Inside a robot joint this part steadies a slowly turning cable tube, holds two encoder readers and draws heat from a circuit board; 900 are needed a year. Heights count from its underside, which rests on four M4 pillars, 7 mm across flats, on a 96 mm circle at 45, 135, 225 and 315°; upper pillars with 8 mm studs screw into these and hold the board's underside at 18 mm, where transistors with a 2.5 mm thermal pad lie beyond 24 mm from the centre, toward 90°. The tube's 20 × 32 × 7 mm bearing ends at 8 mm, with a 46 mm encoder ring turning above it and another below the part; both readers have two M2 screws, 31 mm out and 6 mm to each side, the upper at 290° and the lower, hanging one at 250°, whose gap to its ring is set with a feeler from above.

It must conduct heat and hold a bearing true, so I mill it from 6061 plate.

The body is 76 mm across, 75 mm above the ears, and 8 mm high, with a 32.02 mm pocket, 7 mm deep, over a 1 mm lip. Four ears, 12 mm wide, reach the pillars. They are only 3 mm thick, so the 8 mm studs keep 5 mm of thread in the pillars below.

Toward 90° a step rises to 15.5 mm, which leaves just the pad's 2.5 mm under the board, so the transistors sink into the pad by their own height. It starts 24 mm out, 1 mm clear of the turning ring. Its heat leaves through the ears into the pillars.

The upper reader's screws get M2 threads. The lower reader hangs on screws through 2.4 mm holes, and an 8 mm window over the edge of its ring lets the feeler in before they are tightened.

The model, in OpenSCAD:

```openscad
// Encoder plate large.

$fn = 180;
eps = 0.01;

RING_PLAY = 0.02;
BREAK = 0.3;
pillar_clear = 4.5;
reader_clear = 2.4;
pillar_flats = 7;

tail = [20, 32, 7];  // bore, outside, width
ring = 46;
reader_screws = [31, 6];  // radius, aside
feeler = 8;
deck = 76;
deck_height = 8;
pad_height = 2.5;
pillar_radius = 48;
pillar_angles = [45, 135, 225, 315];
ear = 3;
board_pillar = 15;
signal_angles = [250, 270, 290];
READER_SCREW = 2;

// Its inner edge and its top.
heat_step = [ring / 2 + 1, ear + board_pillar - pad_height];


// Places on a circle.
module around(radius, angles, aside = 0) {
    for (a = angles)
        rotate([0, 0, a])
            translate([radius, aside, 0])
                children();
}

module drill(d, depth) {
    translate([0, 0, -eps])
        cylinder(d = d, h = depth + 2 * eps);
}

module reader_screws(angle) {
    for (side = [-1, 1])
        around(reader_screws[0], [angle], side * reader_screws[1])
            children();
}

// Over the gap between the lower encoder's ring and its reader.
module feeler_window() {
    around(ring / 2, [signal_angles[0]])
        drill(feeler, deck_height);
}

module encoder_plate_outline() {
    ear_width = 2 * pillar_flats - 2;
    offset(r = -6) offset(delta = 6)
        union() {
            circle(d = deck);
            for (a = pillar_angles)
                rotate(a)
                    hull() {
                        circle(d = ear_width);
                        translate([pillar_radius, 0])
                            circle(d = ear_width);
                    }
        }
}

module tail_seat() {
    hole = tail[1] / 2 - 1.5;
    seat = (tail[1] + RING_PLAY) / 2;
    floor_z = deck_height - tail[2];
    rotate_extrude()
        polygon([
            [0, -eps],
            [hole, -eps],
            [hole, floor_z],
            [seat, floor_z],
            [seat, deck_height - BREAK],
            [seat + BREAK + eps, deck_height + eps],
            [0, deck_height + eps]
        ]);
}

module encoder_plate() {
    difference() {
        union() {
            linear_extrude(ear)
                encoder_plate_outline();
            cylinder(r = deck / 2 - 0.5, h = deck_height);
            // a step under the transistors takes their heat, which the aluminium pillars lead on to the housing
            linear_extrude(heat_step[1])
                intersection() {
                    circle(r = deck / 2 - 0.5);
                    translate([-deck / 2, heat_step[0]])
                        square(deck);
                }
        }
        tail_seat();
        around(pillar_radius, pillar_angles)
            drill(pillar_clear, deck_height);
        reader_screws(signal_angles[2])
            drill(READER_SCREW, deck_height);
        reader_screws(signal_angles[0])
            drill(reader_clear, deck_height);
        feeler_window();
    }
}

encoder_plate();
```
